Right knee block: joins the thigh bar to the knee hinge. Measure forward and up from the knee axis, and outward from the shin link's outer face.

- Thigh bar: 12 mm square, upright, centred 30 mm forward, lower end 37 mm up, outer face at +1 mm; M5 threads face outward at 45 and 64 mm up.
- Hinge: a 14 mm axle stands on the shin link; its plug sits at +24.3 mm. Two bushes, 16 mm outside and 8 mm long with their 1 mm flanges, need 0.3 mm of end play.
- Stop: a 6 mm dowel, 21 mm from the axis and 12° below forward, reaches 6.85 mm into the link.
- Encoder: outer side, M2.5 screws 14.5 mm before and behind the axis.

Except for the dowel, keep outward of the link's face within 37 mm of the axis. Loads: 50 Nm on the dowel, with 37 Nm of tilt. Five a year, indoors.

The hinge sets the ear: 24.3 mm, less two 1 mm flanges and 0.3 mm of play, leaves 22 mm. The bushes press in from both sides of a 16 mm reamed bore. A lobe holds the dowel in a 5.97 mm seat, where it takes 50/0.021 = 2,381 N.

The bar's end lies in a channel 12.1 mm wide, 9.9 mm deep and 34.5 mm tall. Its walls take the turning load, and two countersunk M5 screws from outside draw the bar onto its floor. The head round the channel is 18 mm thick, with a pocket behind that saves mass.

Between head and ear only a 7.94 mm plate remains, which keeps clear of the shin link. It is about 49 mm wide beside its 8 mm hole, so the tilt bends it at 6 × 37,000/(49 × 7.94²) = 72 MPa. That suits 7075-T6. Every feature opens to one of two faces: the block is milled from the channel's side, then from outside.

CAD program (build123d, mm):

```python
"""Knee block right. In the thigh's frame: X forward and Y up from the hip's axis, Z outward. The knee's axis is at x = -30, y = -454.
z = 0 is the middle of the block's ear, 12.15 mm outward of the shin link's outer face."""

import math
from build123d import *

KNEE_AT = (-30, -454, -5)  # in the thigh's frame
PITCH = {2.5: 0.45, 3: 0.5, 4: 0.7, 5: 0.8, 6: 1, 10: 1}
CLEAR = {2.5: 2.9, 3: 3.4, 4: 4.5, 5: 5.5}
SINK = {3: 6.72, 4: 8.96, 5: 11.2}  # ISO 10642 heads
LEAD_IN = 0.3
STOP_SEAT = 5.97
EAR, BIG_EAR = 7.94, 22  # the more a hinge is tilted, the further apart its bushes stand
BUSH = (10, 12, 18, 4)  # bore, outside, flange, length
BIG_BUSH = (14.07, 16, 22, 8)
FLANGE = 1
END_PLAY = 0.3
THRUST = FLANGE + END_PLAY / 2
BIG_LAP = BIG_EAR / 2 + THRUST
BIG_STOP_R = 21
POD_R = 13
POD_SCREW = 14.5
POD_SCREWS = [(-POD_SCREW, 0), (POD_SCREW, 0)]
POD_THREAD = 6.5
BAR = 12
BAR_PLAY = 0.1
THIGH_FLOOR = 4
KNEE_BLOCK = (-38, 14, -416.5, -382)  # back, front, bottom, top
KNEE_BLOCK_T, KNEE_SCREWS, KNEE_STOP, KNEE_HOLES_X = 18, (-390, -409), -12, (-28, -16)
Z = Vector(0, 0, 1)
BELOW = (Align.CENTER, Align.CENTER, Align.MAX)
RIGHT = "right"
BAR_Z = -BIG_LAP - THIGH_FLOOR - BAR / 2


def polar(radius, degrees):
    return radius * math.cos(math.radians(degrees)), radius * math.sin(math.radians(degrees))


KNEE_STOP_AT = polar(BIG_STOP_R, KNEE_STOP)


def drill(way, points, d, depth, sink=0):
    """Holes into the face that looks along way, with a 90 degree countersink of diameter sink."""
    with Locations(*[Plane(p, z_dir=way) for p in points]):
        Cylinder(d / 2, depth, align=BELOW, mode=Mode.SUBTRACT)
        if sink:
            Cone(d / 2, sink / 2, (sink - d) / 2, align=BELOW, mode=Mode.SUBTRACT)


def ream(way, points, d, depth, through=True):
    """Reamed or bored holes with a lead-in at each mouth."""
    drill(way, points, d, depth, d + 2 * LEAD_IN)
    if through:
        drill(-way, [Vector(p) - way * depth for p in points], d, depth, d + 2 * LEAD_IN)


def tap_blind(way, points, d, depth):
    drill(way, points, d, depth)
    drill(way, points, round(d - PITCH[d], 2), depth + 2 * PITCH[d])


def ear(centre, stop, thick=EAR, bore=BUSH[1], pod=0, tapped=()):
    """The holes of a hinge's ear: the seat of its bushes, its stop dowel, and the screws of its encoder, which is turned by pod.
    tapped: the sides from which those are tapped blind."""
    middle_at = Vector(centre)
    ream(Z, [middle_at + Z * (thick / 2)], bore, thick)
    ream(Z, [middle_at + Vector(*stop, thick / 2)], STOP_SEAT, thick)
    screws = [middle_at + Vector(p).rotate(Axis.Z, pod) for p in POD_SCREWS]
    for side in tapped:
        tap_blind(Z * side, [p + Z * (side * thick / 2) for p in screws], 2.5, POD_THREAD)
    if not tapped:
        drill(Z, [p + Z * (thick / 2) for p in screws], 2.5, thick)


def around(*circles):
    """The face inside a band that runs anticlockwise round circles (x, y, radius). A negative radius is an inside corner."""
    runs = []
    for (x0, y0, r0), (x1, y1, r1) in zip(circles, circles[1:] + circles[:1]):
        heading = math.atan2(y1 - y0, x1 - x0) + math.asin((r0 - r1) / math.hypot(x1 - x0, y1 - y0))
        along, out = Vector(math.cos(heading), math.sin(heading)), Vector(math.sin(heading), -math.cos(heading))
        runs.append((Vector(x0, y0) + out * r0, Vector(x1, y1) + out * r1, along))
    edges = []
    for (start, end, along), (following, _, _) in zip(runs, runs[1:] + runs[:1]):
        edges.append(Edge.make_line(start, end))
        if (following - end).length > 1e-6:
            edges.append(Edge.make_tangent_arc(end, along, following))
    return Face(Wire(edges))


def polygon(corners):
    """The face inside corners (x, y, radius), which run anticlockwise and are rounded."""
    circles = []
    for before, (x, y, radius), after in zip(corners[-1:] + corners[:-1], corners, corners[1:] + corners[:1]):
        a, b = (Vector(before[:2]) - (x, y)).normalized(), (Vector(after[:2]) - (x, y)).normalized()
        centre = Vector(x, y) + (a + b) * (radius / a.cross(b).length)
        circles.append((centre.X, centre.Y, math.copysign(radius, b.cross(a).Z)))
    return around(*circles)


def rectangle(x0, x1, y0, y1, radius=0):
    return polygon([(x0, y0, radius), (x1, y0, radius), (x1, y1, radius), (x0, y1, radius)])


def prism(face, z0, z1, plane=Plane.XY, mode=Mode.ADD):
    """Extrudes a sketch between two heights above a plane."""
    extrude(plane.offset(z0).location * face, z1 - z0, plane.z_dir, mode=mode)


def handed(part, side, plane=Plane.XY):
    return part if side == RIGHT else mirror(part, plane)


side = RIGHT

back, front, bottom, top = KNEE_BLOCK
x, y, z = KNEE_AT
inner, face, stop = -BIG_EAR / 2, EAR - BIG_EAR / 2, (x + KNEE_STOP_AT[0], y + KNEE_STOP_AT[1])
with BuildPart() as block:
    prism(around((x, y, POD_R + 1), (front - 9, y - 4, 9), (front - 3, top - 3, 3), (back + 3, top - 3, 3), (back - 8, bottom - 4, -8), (x - POD_SCREW, y, 5.5)),
          face - KNEE_BLOCK_T, face)
    prism(around((x, y, POD_R - 1), (*stop, 6.5), (x, y, POD_R - 1), (x - POD_SCREW, y, 4)), face, BIG_EAR / 2)
    prism(rectangle(-80, 40, y - 30, bottom), face - KNEE_BLOCK_T, inner, mode=Mode.SUBTRACT)
    prism(rectangle(-(BAR + BAR_PLAY) / 2, (BAR + BAR_PLAY) / 2, bottom - 1, top + 1), face - KNEE_BLOCK_T, BAR_Z + BAR / 2 - z, mode=Mode.SUBTRACT)
    prism(rectangle(back + 3, -BAR / 2 - 4, bottom + 3, top - 3, 4), face - KNEE_BLOCK_T, face - 4, mode=Mode.SUBTRACT)
    ear((x, y, 0), KNEE_STOP_AT, BIG_EAR, BIG_BUSH[1], tapped=(1,))
    drill(Z, [(0, y, face) for y in KNEE_SCREWS], CLEAR[5], KNEE_BLOCK_T, SINK[5])
    drill(Z, [(x, sum(KNEE_SCREWS) / 2 + dy, face) for x in KNEE_HOLES_X for dy in (-8, 8)], 5, KNEE_BLOCK_T)
    drill(Z, [(1, y + 17, face)], 8, KNEE_BLOCK_T)  # too small for a finger

result = handed(block.part, side)
```
